Wanted: the drum on which a small hanging robot winds its own supporting wire.

- Wire: twisted pair, 1.2 mm across, 2.25 m long, rated 70 N. It carries 14 N in use and ends inside the drum in a knot and a socket of 4.5 × 5.9 × 6 mm.
- Drive: a servo with 0.23 N m steady and 0.7 N m at stall. A stall must not break the wire.
- Datum: the middle of the winding, on the axis, z toward the servo.
- The servo's cross horn is 19 mm across, with arms 4.5 wide and 2 thick round an 8.4 mm hub. Its face is at z 5.7, and an M3 screw holds it on the axis.
- Fixed parts begin at z 8. The housing's bore is 37.2 mm.
- A separate rear flange seats at z −4.5. On an 8.5 mm radius it has 3.2 mm holes at 115 and 295 degrees, and 2 mm screws at 65 and 245 degrees.

Two torques fix the radius. Lifting 14 N with 0.23 N m allows at most 16.4 mm, and stalling below 70 N needs at least 0.7 / 70 = 10 mm. A 23 mm core puts the first layer at 12.1 mm, so a stall pulls 58 N. With 9 mm of width, four layers of seven turns take the wire and end at 15.7 mm.

The drum is a PETG print, standing on its own 36 mm flange. A cross-shaped pocket takes the horn, so its arms carry the torque and the centre screw only holds the drum on. The core is hollow from behind, 18 × 8 mm, for the knot at one end and the socket at the other. The wire enters through a flared slot, laid in sideways with its knot already tied. Two pegs locate the rear flange, which comes off for a new wire.

The model, in FreeCAD:

```python
"""Spool drum."""

import math
import FreeCAD as App
import Part
from FreeCAD import Vector


def turned(point, angle, about=(0, 0)):
    """A point given in a frame that stands at 'about' and is turned by 'angle'."""
    c, s = math.cos(math.radians(angle)), math.sin(math.radians(angle))
    return (about[0] + point[0] * c - point[1] * s, about[1] + point[0] * s + point[1] * c)


def polar(radius, angle, about=(0, 0)):
    return turned((radius, 0), angle, about)


PIVOT_PLAY = 0.2  # across the horn, in its pocket
FLOAT = 0.7  # along a shaft whose place a stack of prints sets
LEAD_IN = 0.4
M3_CLEAR = 3.4
INSERT_L = 4
PILOT_20 = 1.6
HALF_DEPTH = 12  # from the datum to the housing's outer face, on the servo's side
BOSS_TOP = HALF_DEPTH - INSERT_L
EAR_T = 2.5
HORN_TOP = 16.6
HORN_REACH = 9.5
HORN_W = 4.5
HORN_HUB = 8.4
SPACER_T = 7.8
WINCH_SERVO_Z = HALF_DEPTH + SPACER_T + EAR_T
FLANGE_D = 36
CORE_D = 23
DRUM_FRONT, DRUM_HALF, DRUM_FLOOR, DRUM_PILOT = BOSS_TOP - FLOAT, 4.5, 3.1, 6
KNOT_ROOM, KNOT_SLOT = (18, 8), 1.6  # the knot lies at one end of this room, the socket at the other
SPOOL_SCREWS = [polar(8.5, a) for a in (65, 245)]
SPOOL_PEGS = [polar(8.5, a) for a in (115, 295)]
PEG_D = 3
PEG_L = 2.6
UP = Vector(0, 0, 1)


def horn_outline(play=0.0, reach=HORN_REACH):
    """The faces of the hub and of the two crossed arms, which overlap."""
    hub = Part.Face(Part.Wire(Part.Circle(Vector(), UP, HORN_HUB / 2 + play).toShape()))
    r = HORN_W / 2 + play
    x = reach + play - r
    arm = Part.Face(Part.Wire([
        Part.LineSegment(Vector(-x, -r, 0), Vector(x, -r, 0)).toShape(),
        Part.Arc(Vector(x, -r, 0), Vector(x + r, 0, 0), Vector(x, r, 0)).toShape(),
        Part.LineSegment(Vector(x, r, 0), Vector(-x, r, 0)).toShape(),
        Part.Arc(Vector(-x, r, 0), Vector(-x - r, 0, 0), Vector(-x, -r, 0)).toShape(),
    ]))
    return [hub.rotated(Vector(), UP, 45), arm.rotated(Vector(), UP, 45), arm.rotated(Vector(), UP, 135)]


# core and flange
core = Part.makeCylinder(CORE_D / 2, 2 * DRUM_HALF, Vector(0, 0, -DRUM_HALF))
lead_in = Part.makeCone(FLANGE_D / 2 - LEAD_IN, FLANGE_D / 2, LEAD_IN, Vector(0, 0, DRUM_HALF))
flange = Part.makeCylinder(FLANGE_D / 2, DRUM_FRONT - DRUM_HALF - LEAD_IN, Vector(0, 0, DRUM_HALF + LEAD_IN))
drum = core.multiFuse([lead_in, flange]).removeSplitter()

# pocket for the horn, and the hole for its screw
pocket_floor = WINCH_SERVO_Z - HORN_TOP
for face in horn_outline(PIVOT_PLAY / 2):
    face.translate(Vector(0, 0, pocket_floor))
    drum = drum.cut(face.extrude(Vector(0, 0, DRUM_FRONT - pocket_floor)))
drum = drum.removeSplitter()
drum = drum.cut(Part.makeCylinder(M3_CLEAR / 2, DRUM_FRONT + DRUM_HALF + 2, Vector(0, 0, -DRUM_HALF - 1)))

# the knotted wire is laid in from behind, through a flared slot
depth = DRUM_FLOOR + DRUM_HALF
room = Part.makeBox(KNOT_ROOM[0], KNOT_ROOM[1], depth, Vector(-KNOT_ROOM[0] / 2, -KNOT_ROOM[1] / 2, -DRUM_HALF))
room = room.makeFillet(0.8, [e for e in room.Edges if e.BoundBox.ZLength > depth / 2])
slot = Part.makeBox(CORE_D / 2, KNOT_SLOT, depth, Vector(-CORE_D * 3 / 4, -KNOT_SLOT / 2, -DRUM_HALF))
corners = [polar(KNOT_SLOT, a, (-CORE_D / 2, 0)) for a in (0, 90, 180, 270, 0)]
flare = Part.Face(Part.makePolygon([Vector(x, y, -DRUM_HALF) for x, y in corners])).extrude(Vector(0, 0, depth))
drum = drum.cut(room.multiFuse([slot, flare]).removeSplitter()).removeSplitter()

for x, y in SPOOL_SCREWS:
    drum = drum.cut(Part.makeCylinder(PILOT_20 / 2, DRUM_PILOT, Vector(x, y, -DRUM_HALF)))
pegs = [Part.makeCylinder(PEG_D / 2, PEG_L, Vector(x, y, -DRUM_HALF - PEG_L)) for x, y in SPOOL_PEGS]
drum = drum.multiFuse(pegs).removeSplitter()
peg_ends = [e for e in drum.Edges if e.CenterOfMass.z < -DRUM_HALF - PEG_L + 0.01]
drum = drum.makeChamfer(LEAD_IN, peg_ends)

result = drum
Part.show(result)
```
